A lever drive opens the door of a delivery robot. This part is the door's upper pivot and carries the torque from the drive's lever to the door's. Datum: underside of the lower lever, heights in mm.

- Lower lever 0 to 8 and upper lever 35.2 to 43.2: bores 10.2 with flats 8.2 apart, each with an M4 set screw on one flat.
- Door arm: 8 to 10.5, hole 10 H7.
- Frame bush: bore 10, 23 to 28. Upper bush: bore 8, 46 to 51.5.
- The upper lever is put on from above.
- Swing 100 degrees. A hand that forces the open door against its stop puts 17 N m between the levers.
- Two thin wires for the door's light run along the axis.
- Indoors, without regular greasing. 3,000 a year.

The torque runs from lever to lever, and the wires take the core of the shaft, so the flats are the weakest place. Counted as a tube of 8 mm with a 4 mm bore: 17,000 N mm x 4 / 377 mm⁴ = 180 MPa in shear. Plain stainless bar would yield there, so the shaft is quenched and tempered 42CrMo4, turned, with the flats milled and a phosphate coat.

It is 52 mm long. The lower 43.2 mm measure 9.95, for running play in the bush, and the top steps down to 7.95 for the smaller one. That step also lets the upper lever slide on from above.

The flats are 8 mm apart and only as long as each lever, so the bearing surface between them stays round. The set screws take up the play. End chamfers of 0.5 mm help the shaft into its bushes. Both mouths of the 4 mm bore are rounded to 0.5 mm: at the upper one the shaft turns 100 degrees against the wires each time the door opens or shuts, and a sharp edge there can cut their insulation.

CAD program (build123d, mm):

```python
"""Door shaft. Hollow, for the wires of the door's light; it bears the 17 N m of a hand that pushes the door against its stop."""

from build123d import *

SIDES = (-1, 1)
CUT = Mode.SUBTRACT
RUNNING_PLAY = 0.05  # off the shafts that run in plain bushes
PIN_D = 8
SHAFT_Z, SHAFT_D, SHAFT_FLATS, SHAFT_BORE = (828, 880), 10, 8, 4
CRANK_Z = 863.2
CRANK_T = 8


def block(x0, x1, y0, y1, z0, z1):
    return Solid.make_box(abs(x1 - x0), abs(y1 - y0), abs(z1 - z0), Plane((min(x0, x1), min(y0, y1), min(z0, z1))))


def shaft_flats():
    """From and to, along the door shaft: a pair for each lever."""
    return [(z - SHAFT_Z[0], z - SHAFT_Z[0] + CRANK_T) for z in (SHAFT_Z[0], CRANK_Z)]


def shaft_profile():
    thick, journal, step, length = (SHAFT_D - RUNNING_PLAY) / 2, (PIN_D - RUNNING_PLAY) / 2, shaft_flats()[1][1], SHAFT_Z[1] - SHAFT_Z[0]
    return [(thick - 0.5, 0), (thick, 0.5), (thick, step - 0.5), (thick - 0.5, step), (journal, step), (journal, length - 0.5), (journal - 0.5, length)]


with BuildPart() as shaft:
    with BuildSketch(Plane.XZ):
        Polygon((SHAFT_BORE / 2, 0), *shaft_profile(), (SHAFT_BORE / 2, shaft_profile()[-1][1]), align=None)
    revolve()
    fillet(shaft.edges().filter_by(GeomType.CIRCLE).group_by(SortBy.RADIUS)[0], 0.5)  # both mouths of the bore, to spare the wires
    add([block(-SHAFT_D, SHAFT_D, side * SHAFT_FLATS / 2, side * SHAFT_D, *span) for span in shaft_flats() for side in SIDES], mode=CUT)

result = shaft.part
```
